- Sits between a control board and the back of a potentiometer in a servo. It must keep the solder joints off the potentiometer and press the board on its supports.
- Datum: the potentiometer's axis, in mm; the lead end is positive.
- The gap between the two faces is 5.
- The potentiometer's back is round, 13 across. A screw head ends at -6.8, and solder tags begin at +4.2.
- Loose wires of 0.8 pass on both sides.
- It is fixed to the board before the board goes in, and must stay there when the board is lifted out.
- 0 to 60 °C; 200,000 a year.

Foam insulates and acts as the spring at once, and it forgives the scatter in board and case heights. A 6 mm sheet squeezed into the 5 mm gap is compressed by a sixth. The sheet is self-adhesive on the board's side, so the pad comes out with the board.

Between screw head and tags there are 11 mm. The pad is 10 mm long and sits 1.2 mm off the potentiometer's axis, which leaves about half a millimetre at each end. It is also 10 mm wide.

The corners have a 4 mm radius. With them the whole pad stays within the 13 mm back and is squeezed all over; square corners would stick out and catch the wires. A steel-rule die cuts the outline in one stroke.

The model, in FreeCAD:

```python
"""Insulating pad, not yet squeezed. The board's side is at z = 0, and +X points to the lead end.

The origin is the pad's middle; the potentiometer's axis is at x = 1.2.
"""

import FreeCAD as App
import Part
from FreeCAD import Vector

FOAM_L = 10
FOAM_W = 10
FOAM_T = 6
FOAM_R = 4

pad = Part.makeBox(FOAM_L, FOAM_W, FOAM_T, Vector(-FOAM_L / 2, -FOAM_W / 2, 0))
corners = [e for e in pad.Edges if e.BoundBox.ZLength > FOAM_T / 2]
pad = pad.makeFillet(FOAM_R, corners)

result = pad
Part.show(result)
```
